A plant bonds each motor frame with a 4 mm² conductor, about 2.3 mm thick when bare. This piece presses it onto a small steel block on the motor's flange.

- Block: 10 long, 9.6 wide, 6 high, with a 5.3 mm hole on its middle for an M5 screw.
- The block stands in a pocket of 14 x 10.6 mm; the clamp may not be larger than the pocket.
- A lock washer 8.8 across lies on top and needs a flat seat.
- The conductor lies beside the screw, across the block's length, and must not squeeze out sideways.
- The clamp must not turn as the screw is tightened, with or without a conductor.
- Outdoor-grade corrosion isn't needed, but machines are hosed. 5,000 a year.

A U-shaped bridge does all of this in one strip of metal, provided that the conductor lies on both sides of the screw. Its legs straddle the block with 0.5 mm of play at each end, so the block keeps it from turning, and they also shut the conductor in. Between screw and leg there are 3 mm, enough for a 2.3 mm conductor.

The legs are 6 mm long inside, the block's own height. Empty, the clamp rests flat. With a conductor on one side of the screw only, the clamp would have to tilt by about 15°, which swings the foot of the far leg in by about 1.5 mm, and with 0.5 mm of play that leg jams against the block. So the conductor's bared end is led round the screw in a U, to lie on both sides. The plant's fitter makes this bend, so the motor's manual must show it. The clamp then lifts level by 2.3 mm, and its legs still cover 3.7 mm of the block's height.

DC01 sheet of 1 mm bends to a 0.6 mm inside radius without trouble. That leaves 9.8 mm of flat top between the bends for the 8.8 mm washer. The piece is pierced, bent and parted in a progressive die, then tumbled and coated. At 13 x 9.6 mm it fits the pocket.

The part in build123d (millimetres):

```python
"""Earth clamp."""

import functools
from build123d import *

CLAMP_L, CLAMP_W, CLAMP_H, CLAMP_T, CLAMP_R, CLAMP_HOLE = 13, 9.6, 7, 1, 0.6, 5.3


def outline(points, plane=Plane.XY):
    """A polygon; a point's third number rounds that corner."""
    with BuildSketch(plane) as sketch:
        Polygon(*[p[:2] for p in points], align=None)
        for x, y, radius in (p for p in points if len(p) == 3):
            fillet(sketch.vertices().sort_by_distance((x, y, 0))[0], radius)
    return sketch.sketch


def section(points):
    """An outline (x, z) in the XZ plane; here the clamp's whole profile."""
    return outline(points, Plane.XZ)


@functools.cache
def make_earth_clamp():
    """Straddles its block, and presses an equipotential conductor of 4 mm2 onto it. The conductor is led round the screw, so that the clamp lifts level."""
    a, b = CLAMP_L / 2, CLAMP_L / 2 - CLAMP_T
    inner = CLAMP_H - CLAMP_T
    with BuildPart() as clamp:
        extrude(section([(a, 0), (a, CLAMP_H, CLAMP_R + CLAMP_T), (-a, CLAMP_H, CLAMP_R + CLAMP_T), (-a, 0), (-b, 0),
                         (-b, inner, CLAMP_R), (b, inner, CLAMP_R), (b, 0)]), CLAMP_W / 2, both=True)
        Cylinder(CLAMP_HOLE / 2, 3 * CLAMP_H, mode=Mode.SUBTRACT)
    return clamp.part


result = make_earth_clamp()
```
